A chain case in the side of a vehicle hull has a service window that must be closed to IP67. The window is a slot with round ends, 360 mm long and 140 mm high. Its centre is the datum.

- The hull side is flat aluminium, 10 mm thick. It is free for 230 mm to each side and 105 mm up and down.
- Chains run close behind it, so nothing may stick through.
- A soft gasket lies under the cover, held at 2 mm thickness by spacer rings of 11 mm diameter.
- Tyres turn 72 mm out from the hull side, past both ends of the window, and throw stones at it.

The pressure is 1 m of water. The cover comes off for work on the chains. We need 80 a year.

Water pressure hardly loads this cover: 10 kPa over a 140 mm span gives about 6 MPa in 5 mm sheet. The thickness is there for the stones and to keep the edge flat on the gasket between screws. I laser cut it from 5 mm 5052.

The outline follows the window with a 26 mm flange all round, so it is 412 x 192 mm with round ends and fits the free area. Ten 6.6 mm holes for M6 screws lie 14 mm outside the window's edge. That leaves room for the spacer rings and foam on both sides of them. The holes are at most 100 mm apart. An M6 x 16 screw with a 1 mm sealing washer reaches 8 mm into the 10 mm hull side, so its tip stays clear of the chains.

CAD program (CadQuery, mm):

```python
"""Side cover."""

import math
import cadquery as cq

CLEAR = {3: 3.4, 4: 4.5, 5: 5.5, 6: 6.6, 8: 9, 10: 11, 12: 13}
PLATE_T = 5
SIDE_WINDOW, SIDE_FLANGE, SIDE_SCREW_RIM = (360, 140), 26, 14  # for the twin sprocket and the chains' joining links


def cos(degrees):
    return math.cos(math.radians(degrees))


def corners_of(length, width):
    return [(x * length / 2, y * width / 2) for x in (-1, 1) for y in (-1, 1)]


SIDE_RUN, SIDE_SCREW_R = (SIDE_WINDOW[0] - SIDE_WINDOW[1]) / 2, SIDE_WINDOW[1] / 2 + SIDE_SCREW_RIM
SIDE_SCREWS = [(x, s * SIDE_SCREW_R) for x in (-100, 0, 100) for s in (-1, 1)] + corners_of(2 * (SIDE_RUN + SIDE_SCREW_R * cos(30)), SIDE_SCREW_R)

cover = (
    cq.Workplane("XY")
    .slot2D(*(size + 2 * SIDE_FLANGE for size in SIDE_WINDOW))
    .extrude(PLATE_T)
    .faces(">Z")
    .workplane(origin=(0, 0, PLATE_T))
    .pushPoints(SIDE_SCREWS)
    .hole(CLEAR[6])
)

result = cover
```
